This fairing ends a drone's right boom and carries one foot of its inverted V-tail, which slides off for transport. Measure aft along the boom's axis from the end of the last shell. That shell is 30 mm square, and a 29 mm square joining piece stands 7 mm out of it. The boom's 16 mm core tube ends at 82, in a plug with a 45 degree bevelled nose, 15.8 mm across where it starts at 82.5, and an M3 thread at 76, entered from below.

The tail panel rises inward at 45 degrees. Its 5 mm spar crosses at 68, lies 2.4 mm under the sloping plane through the boom's axis, and starts 9 mm up the slope. Its servo lead, with a 2.4 × 7.6 mm plug, comes from a socket on the core's upper outer side, which ends at 23, and passes into the panel near 91. The panel pushes or pulls with about 10 N. The shells' total length may vary by a millimetre. Each gram here needs ballast in the nose. Five a year, for outdoor use.

The tail must come back to the same place each time, whatever the shells' lengths. So the cone does not stop on the shell. It starts 1.5 mm behind it, and a conical seat inside meets the plug's bevelled nose, which centres it as well.

It is printed in ASA, standing on its open end, with a 0.4 mm outer wall. Inside, a sleeve with 0.8 mm walls holds the core on three thin ribs. A 45 degree funnel ahead of it guides the core in blind, and prints unsupported. The M3 screw sits in a boss under the sleeve and clamps cone and core together near the core's end.

A tapered boss on the sleeve takes the tail's spar, so the panel's 10 N goes to the core and not into the thin skin. A passage through the funnel and a 9 mm hole in the side let the servo's plug through.

Outside, the section shrinks from 30 mm square to a nearly round 20 mm at 214 mm, its top level with the boom's.

The part in CadQuery (millimetres):

```python
"""Tail cone right, about its boom's axis: x runs inward, y aft and z up. The last shell ends at y = 692.

The former is the joining piece that stands out of that shell, and the bung is the plug in the core's end.
"""

import math
import cadquery as cq

PLAY = 0.2  # printed bores over what goes into them: the core slides, the spar is bonded
BOOM_X = 285
BOOM, BOOM_R, BOOM_WALL = 30, 5, 0.4  # square, with round corners
BOOM_REAR = 692
CONE_LENGTH, CONE_END, CONE_END_R = 214, 20, 3  # its top stays level with the boom's
FORMER_LENGTH = 14
CONE_FROM = BOOM_REAR + FORMER_LENGTH / 2
CORE_D = 16
CORE_TO = 774
TAIL_SOCKET_Y = 748
TAIL_SOCKET_WALL = 0.8
BUNG_W = 8
BUNG_LENGTH = 12
BUNG_RIM = 0.5
TAIL_SCREW_Y, TAIL_SCREW_Z, TAIL_SCREW_HOLE = CORE_TO - BUNG_LENGTH / 2, -11.2, 3.6
TAIL_GAP = 1.5  # between rear shell and tail cone, takes up the scatter of the shells' lengths
TAIL_SLOPE = 45
TAIL_SPAR_AT = (760, -2.4)
TAIL_SPAR_D = 5
TAIL_SPAN = BOOM_X / math.cos(math.radians(TAIL_SLOPE))
TAIL_ROOT, TAIL_TIP = (690, -3.5, 200, -1), (733, -3.1, 178, -1)  # y, z, chord and incidence
LEAD_WAY = 43
LEAD_HOLE = 9  # passes a servo plug
TAIL_SPAR_FROM = 9
UP = (0, 0, 1)
DOWN = (0, 0, -1)
AFT = (0, 1, 0)


def block(xs, ys, zs):
    """A box between limits."""
    middle = tuple(sum(limits) / 2 for limits in (xs, ys, zs))
    return cq.Workplane("XY", origin=middle).box(*(abs(b - a) for a, b in (xs, ys, zs)))


def peg(at, way, d, length, to=None):
    """A cylinder from a point along a direction, or a cone that ends at the diameter `to`."""
    at, way = cq.Vector(at), cq.Vector(way)
    if to is None:
        return cq.Workplane(obj=cq.Solid.makeCylinder(d / 2, length, at, way))
    return cq.Workplane(obj=cq.Solid.makeCone(d / 2, to / 2, length, at, way))


def rib_point(rib, percent):
    """A point on the rib's chord."""
    y, z, chord, incidence = rib
    place = cq.Location(cq.Vector(0, y, z), cq.Vector(1, 0, 0), -incidence)
    return cq.Vector((place * cq.Location(cq.Vector(0, percent * chord / 100, 0))).toTuple()[0])


def camber(x, percent):
    """A point on the tail panel's middle surface."""
    root, tip = rib_point(TAIL_ROOT, percent), rib_point(TAIL_TIP, percent)
    return root + (tip - root) * (x / TAIL_SPAN) + cq.Vector(x, 0, 0)


def boom_section(y, wall=0, size=BOOM, radius=BOOM_R, z=0):
    """A section for the XZ workplane, whose normal points forward."""
    side = size - 2 * wall
    section = cq.Sketch().rect(side, side).vertices().fillet(max(radius - wall, 0.1))
    return section.moved(cq.Location(cq.Vector(0, z, -y)))


def cone_section(y, wall=0):
    """The cone tapers from the end of its former."""
    share = max(y - CONE_FROM, 0) / (BOOM_REAR + CONE_LENGTH - CONE_FROM)
    size = BOOM + (CONE_END - BOOM) * share
    return boom_section(y, wall, size, BOOM_R + (CONE_END / 2 - 0.5 - BOOM_R) * share, (BOOM - size) / 2)


def tail_slope():
    """The right tail panel's plane, about its boom's axis."""
    slope = math.radians(TAIL_SLOPE)
    return cq.Plane((0, 0, 0), (math.cos(slope), 0, math.sin(slope)), (-math.sin(slope), 0, math.cos(slope)))


def core_socket(seat, ring):
    """A sleeve for the core in the right tail cone, on three ribs and behind a funnel that leads the core in. It ends in a ring for the bung's seat."""
    hub, funnel, rib = CORE_D + PLAY + 2 * TAIL_SOCKET_WALL, 14, (-BOOM_WALL / 2, BOOM_WALL / 2)
    front, y, half = TAIL_SOCKET_Y - funnel, TAIL_SCREW_Y, BUNG_W / 2
    boss = (
        cq.Workplane("YZ")
        .polyline([(y - half - CORE_D / 2, -CORE_D), (y - half + 1, 1 - CORE_D / 2), (y + half, 1 - CORE_D / 2), (y + half, -CORE_D)])
        .close()
        .extrude(half, both=True)  # the screw clamps it to the core
    )
    corner = cq.Plane((0, front - 2, 0), (-1, 0, 1), AFT)
    way = (
        cq.Workplane(corner)
        .polyline([(BOOM, -LEAD_HOLE / 2), (12.5, -LEAD_HOLE / 2), (9, -1), (9, 1), (12.5, LEAD_HOLE / 2), (BOOM, LEAD_HOLE / 2)])
        .close()
        .extrude(funnel + 4)  # passes the servo's plug
    )
    return (
        peg((0, front, 0), AFT, hub + 2 * funnel, funnel, to=hub)
        .union(peg((0, TAIL_SOCKET_Y, 0), AFT, hub, seat + ring - TAIL_SOCKET_Y))
        .union(block((-BOOM / 2, BOOM / 2), (front, seat), rib))
        .union(block(rib, (front, seat), (-BOOM / 2, 0)))
        .union(boss)
        .cut(peg((0, front - 2 * BOOM_WALL, 0), AFT, hub + 2 * funnel, funnel + 5, to=hub - 10))
        .cut(way)
    )


def make_tail_cone_right():
    """It slides over the core and the last former until it seats on the bung; a screw through its belly then clamps it to the core."""
    start, end, slope = BOOM_REAR + TAIL_GAP, BOOM_REAR + CONE_LENGTH, tail_slope()
    bore, seat, ring = CORE_D + PLAY, CORE_TO + BUNG_RIM - PLAY, 2
    spar, way = slope.toWorldCoords((0, *TAIL_SPAR_AT)), slope.xDir
    screw = (0, TAIL_SCREW_Y, TAIL_SCREW_Z)
    tip = boom_section(end - 1.5, 0, 6, 2.8, (BOOM - CONE_END) / 2)
    room = (
        cq.Workplane("XZ")
        .placeSketch(*(cone_section(y, BOOM_WALL) for y in (start, CONE_FROM, end - 10)), tip)
        .loft(ruled=True)
        .cut(core_socket(seat, ring + 0.5))
        .cut(peg(spar + way * 18, way * -1, 31, 12, to=7))  # a boss on the sleeve takes the tail's spar
    )
    return (
        cq.Workplane("XZ")
        .placeSketch(*(cone_section(y) for y in (start, CONE_FROM, end)))
        .loft(ruled=True)
        .faces(">Y")
        .edges()
        .fillet(CONE_END_R)
        .cut(room)
        .cut(peg((0, start, 0), AFT, bore, seat - start))
        .cut(peg((0, seat, 0), AFT, bore, ring, to=bore - 2 * ring))
        .cut(peg((0, seat, 0), AFT, bore - 2 * ring, 2 * ring))
        .cut(peg(spar + way * TAIL_SPAR_FROM, way, TAIL_SPAR_D + PLAY, BOOM))
        .cut(peg(slope.toWorldCoords(camber(CORE_D / 2 + 2, LEAD_WAY + 3)), way, LEAD_HOLE, BOOM))
        .cut(peg(screw, UP, TAIL_SCREW_HOLE, CORE_D / 2))
        .cut(peg(screw, DOWN, 6.2, 2))
    )


result = make_tail_cone_right()
```
